In a three-jaw gripper, one air cylinder moves three jaws through links. Design the piece that shares the rod's pull among the links. 60 a year.

- Datum: the rod's axis, at the height of the link pins.
- Three pins of 10 mm lie across the radius, 35 mm from the axis and 120° apart.
- Each pin carries a pair of links, 20 mm wide with round ends, whose inner faces stand 17 mm apart.
- The piece is clamped between a 25 mm rod above and a 20 mm rod below, by an M12 stud passing through it.
- The rod pulls with 2.83 kN and moves 50 mm. With the jaws open, each pair of links pulls with 2.5 kN.
- At the lowest point, a fixed plate lies 25 mm below the datum.
- The pins turn a little at every grip.

The pins turn in their holes under load, so I choose C45, which wears better than mild steel. The piece is milled from a block in two set-ups and blackened. The three pin holes are reamed in one jig, so that the jaws close together.

A 36 mm hub gives the 25 mm rod its full shoulder. Three lugs reach out from it, 16 mm wide, which leaves 0.5 mm of play to each link. The pin then bears with 2,500 / (10 × 16) = 16 MPa.

The piece is 24 mm thick, with 12 mm above and below each pin's axis and 12 mm beyond it. At the lowest point, 13 mm stays free over the plate. A third of the rod's pull bends each lug with 943 N × 17 mm, about 10 MPa at the hub.

Radii of 5.5 mm in the corners between lugs suit an ordinary end mill. The stud's hole is 12.2 mm, a close fit that keeps the pins centred on the rod.

The part in OpenSCAD (millimetres):

```openscad
// Spider.

$fn = 96;

JAW_ANGLES = [90, 210, 330];
ROD_THREAD = 12;
SPIDER_T = 24;
SPIDER_HUB = 36;
SPIDER_R = 35;
LUG_W = 16;
LUG_R = 12;
PIN_D = 10;
FILLET_R = 5.5;
eps = 0.01;

module each_jaw() {
    for (a = JAW_ANGLES)
        rotate(a) children();
}

module bore(d, depth) {
    translate([0, 0, -depth - eps])
        cylinder(d = d, h = depth + 2 * eps);
}

module outline() {
    offset(r = -FILLET_R) offset(delta = FILLET_R) {
        circle(d = SPIDER_HUB);
        each_jaw()
            translate([0, -LUG_W / 2])
                square([SPIDER_R + LUG_R, LUG_W]);
    }
}

module spider() {
    difference() {
        translate([0, 0, -SPIDER_T / 2])
            linear_extrude(height = SPIDER_T)
                outline();
        translate([0, 0, SPIDER_T / 2])
            bore(ROD_THREAD + 0.2, SPIDER_T);
        each_jaw()
            translate([SPIDER_R, LUG_W / 2, 0])
                rotate([-90, 0, 0])
                    bore(PIN_D, LUG_W);
    }
}

spider();
```
